This body turns air from a 6 mm tube through a right angle into a brass stud, in which it swivels by hand. Zero is where the two axes cross. Down the stud's axis, its top face is at 9.5 mm and its 6.5 mm bore ends at 20 mm; an O-ring of 1.2 mm cord sits in an 8.2 mm groove from 11 to 12.6 mm. A brass liner, 4.78 mm outside with 5 mm barbs, is pressed in from below, up to 3.5 mm from zero. Its 7.3 mm head, from 20.1 to 21.5 mm, seats on the spigot's end and keeps the elbow from leaving the stud's bore. Along the tube's axis come a 6 x 1.2 O-ring at 5.2 to 6.8 mm, a backing ring of 8.7 mm and a toothed ring of 8.8 mm up to 8.9 mm, then a 9 mm sleeve to 12 mm, with a 9.3 mm barb on its first 1.4 mm. At 10 bar the sleeve is pushed out with 49 N, at up to 60 °C. Make 40,000 a year.

Warm plastic relaxes, so friction alone can't be trusted to hold the sleeve. The socket has a moulded groove, 9.2 mm across behind an 8.9 mm mouth, in which the barb catches. A bead on the core forms it. The socket must stretch by 0.3 / 8.9 = 3.4% to come off, which unfilled acetal can do once the outer jaws have opened. The wall over the groove is only 0.65 mm, and its hold at 60 °C has to be tested.

The spigot is 6.3 mm in the stud's 6.5 mm bore, so it swivels freely. One slide forms it all round, because a parting line would leak under the O-ring. That ring is left 0.95 mm for its 1.2 mm cord, a squeeze of 21%; the tube's O-ring, in a 7.9 mm seat, gets the same.

The tube stops on a step at 3.4 mm. The spigot's wall is only 0.8 mm and relies on the brass liner for stiffness.

CAD program (build123d, mm):

```python
"""Elbow body. The tube's socket lies along x, with a groove for the guide sleeve's barb; a seamless spigot swivels in the stud.

The liner's seat is moulded plain, and its barbs bite into it."""

from build123d import *

EDGE = 0.4
TUBE_BORE, ELBOW_WAY = 6.2, 3
STUD_TOP = 6.5
STUD_L = 5.5  # screwed in a turn past hand tight, it seals on its coated flanks and needs no shoulder
STUD_BORE = 6.5
STUD_STEP_L = 1.5
ELBOW_RISE, ELBOW_D, ELBOW_L = 16, 10.5, 12
ELBOW_NECK_D, ELBOW_SWELL = 7.8, (3, 5)
ELBOW_COLLAR_D, ELBOW_COLLAR_L = 9.6, 2.5
SWIVEL_PLAY, SWIVEL_LEAD = 0.2, 0.6
LINER_D = 4.7
LINER_L = 18
LINER_BARBS, LINER_BARB_D, LINER_BARB_L = (14, 16.5), 5, 1.5  # they hold the elbow against 33 N at 10 bar
TUBE_STOP, TUBE_SEAT_AT, TUBE_SEAT_D = 3.4, 5.2, 7.9  # the tube squeezes its O-ring by 21%
BACK_AT = 6.8
BACK_L = 1.8
GRAB_ROOM = 0.3
SLEEVE_D, SLEEVE_PRESS, SLEEVE_BARB_D, SLEEVE_BARB_L = 8.9, 0.1, 9.3, 1.4  # the barb catches in a moulded groove
LINER_AT, LINER_HEAD_H = -ELBOW_RISE - STUD_L, STUD_STEP_L - SWIVEL_PLAY / 2
SWIVEL_TIP = LINER_AT + LINER_HEAD_H
SWIVEL_SHOULDER = STUD_TOP + SWIVEL_PLAY / 2 - ELBOW_RISE
GRAB_AT = BACK_AT + BACK_L
SLEEVE_AT = GRAB_AT + GRAB_ROOM


def half_section(*corners, plane=Plane.XZ):
    """The face to revolve, from its corners as (diameter, length)."""
    with BuildSketch(plane) as face:
        with BuildLine():
            Polyline(*[(d / 2, z) for d, z in corners], close=True)
        make_face()
    return face.sketch


def elbow_airway(fitted=True):
    """The liner's seat, and the way on to the corner."""
    floor, top = LINER_L + SWIVEL_PLAY, ELBOW_WAY / 2 + EDGE - LINER_AT
    bites = [corner for z in LINER_BARBS if fitted for corner in ((LINER_D, z - EDGE / 2), (LINER_BARB_D, z), (LINER_D, z + LINER_BARB_L))]
    with BuildPart() as airway:
        revolve(half_section(
            (0, 0), (LINER_D, 0), *bites, (LINER_D, floor), (ELBOW_WAY + 0.1, floor), (ELBOW_WAY, top), (0, top),
            plane=Plane.XZ.shift_origin((0, 0, LINER_AT))), Axis.Z)
    return airway.part


fitted = True

collar, spigot = SWIVEL_SHOULDER + ELBOW_COLLAR_L, STUD_BORE - SWIVEL_PLAY
catch, groove_d = SLEEVE_AT + SLEEVE_BARB_L, SLEEVE_BARB_D - SLEEVE_PRESS
groove = [(SLEEVE_D, SLEEVE_AT), (groove_d, SLEEVE_AT + EDGE), (groove_d, catch), (SLEEVE_D, catch + EDGE / 2)]
with BuildPart() as body:
    revolve(half_section(
        (0, SWIVEL_TIP), (spigot - EDGE, SWIVEL_TIP), (spigot, SWIVEL_TIP + SWIVEL_LEAD), (spigot, SWIVEL_SHOULDER),
        (ELBOW_COLLAR_D, SWIVEL_SHOULDER), (ELBOW_COLLAR_D, collar - EDGE), (ELBOW_NECK_D, collar),
        (ELBOW_NECK_D, ELBOW_NECK_D / 2), (0, ELBOW_NECK_D / 2)), Axis.Z)
    fillet(body.edges().sort_by(Axis.Z)[-1], 1.5)
    revolve(half_section(
        (0, 0), (ELBOW_NECK_D - EDGE, 0), (ELBOW_NECK_D - EDGE, ELBOW_SWELL[0]), (ELBOW_D, ELBOW_SWELL[1]),
        (ELBOW_D, ELBOW_L), (0, ELBOW_L), plane=Plane.YX), Axis.X)
    revolve(half_section(
        (0, 0), (ELBOW_WAY - 0.1, 0), (ELBOW_WAY + EDGE, TUBE_STOP), (TUBE_BORE, TUBE_STOP), (TUBE_BORE, TUBE_SEAT_AT),
        (TUBE_SEAT_D, TUBE_SEAT_AT), (TUBE_SEAT_D, BACK_AT), (SLEEVE_D, BACK_AT), *groove, (SLEEVE_D, ELBOW_L), (0, ELBOW_L),
        plane=Plane.YX), Axis.X, mode=Mode.SUBTRACT)
    add(elbow_airway(fitted), mode=Mode.SUBTRACT)

result = body.part
```
